Something must stop a parcel box from sliding out of the front of a drone's cradle.

Two nylon blocks carry the part. Their front faces are 28 mm square and lie in one upright plane, with centres 217 mm to either side of the middle; take the line between those centres as datum. Each face has two M3 inserts, 5.7 mm long in holes 8 mm deep, on that line, 6 mm to either side of its centre.

The box comes from behind. Its end wall is thin and stiff only at its two upright edges, 195 mm from the middle. In a hard landing it pushes forward with 210 N. When released, the box drops straight down, and its protruding top rim passes close behind the part and mustn't catch. The rim stands out 3.5 mm from the end wall, and its underside slopes back to 0.3 mm from that wall.

Outdoor use, 50 a year, as light as is reasonable.

A flat strip across the two blocks is enough, because of where the box pushes. Its stiff edges are only 16 mm inside the nearest screws. Half of 210 N there bends the strip with 1.7 N m, not with the far larger moment of a push at mid-span.

The strip is 4 mm thick and 22 mm high. At a screw hole, 18.6 mm of height remains: 50 mm³, so 34 MPa. Sheet 5052-H32 takes that with ease and stands the weather once anodised.

It is 462 mm long, which covers both blocks to their outer edges. Four 3.4 mm holes match the inserts; an M3 x 10 screw then reaches 6 mm in.

The outline is laser-cut with 3 mm corners. The upper edge on the box's side is then milled to a 1.5 mm bevel, so the falling rim slides past instead of landing on a square edge.

CAD program (build123d, mm):

```python
"""Nose bar. Lies flat: X along the datum from its middle, Y up, Z forward from the blocks' faces."""

from build123d import *

BAR = 22
FITTING = 28
SLIDE_EDGE = 1.5
CRADLE_Y = 217
STRIP_T = 4  # the bar across the nose
M3_CLEAR = 3.4
Z = Vector(0, 0, 1)
ON_FLOOR = (Align.CENTER, Align.CENTER, Align.MIN)
CUT = Mode.SUBTRACT


def boss(at, way, d, length, mode=Mode.ADD):
    with Locations(Plane(at, z_dir=way)):
        Cylinder(d / 2, length, align=ON_FLOOR, mode=mode)


def bore(at, way, d, depth):
    boss(at, way, d, depth, CUT)


def rounded(corners):
    """A face through corners (x, y) or (x, y, radius)."""
    clockwise = sum(a[0] * b[1] - b[0] * a[1] for a, b in zip(corners, corners[1:] + corners[:1])) < 0
    with BuildSketch() as sketch:
        Polygon(*[c[:2] for c in corners[:: -1 if clockwise else 1]], align=None)
        for x, y, radius in (c for c in corners if len(c) > 2 and c[2]):
            fillet(sketch.vertices().sort_by_distance((x, y, 0))[0], radius)
    return sketch.face()


def prism(plane, corners, start, end, mode=Mode.ADD):
    extrude(plane.offset(start) * rounded(corners), amount=end - start, dir=plane.z_dir, mode=mode)


def oblong(x0, x1, y0, y1, radius=0):
    return [(x0, y0, radius), (x1, y0, radius), (x1, y1, radius), (x0, y1, radius)]


def bevel(plane, corner, along_x, along_y, start, end):
    """Takes a corner off, so far along each of the plane's axes."""
    x, y = corner
    prism(plane, [(x, y), (x + along_x, y), (x, y + along_y)], start, end, CUT)


FIT = FITTING / 2
STRIP_HOLES = [side * CRADLE_Y + y for side in (-1, 1) for y in (-6, 6)]

with BuildPart() as strip:
    prism(Plane.XY, oblong(-CRADLE_Y - FIT, CRADLE_Y + FIT, -BAR / 2, BAR / 2, 3), 0, STRIP_T)
    bevel(Plane.YZ, (BAR / 2, 0), -SLIDE_EDGE, SLIDE_EDGE, -CRADLE_Y - FIT, CRADLE_Y + FIT)
    for x in STRIP_HOLES:
        bore((x, 0, 0), Z, M3_CLEAR, STRIP_T)

result = strip.part
```
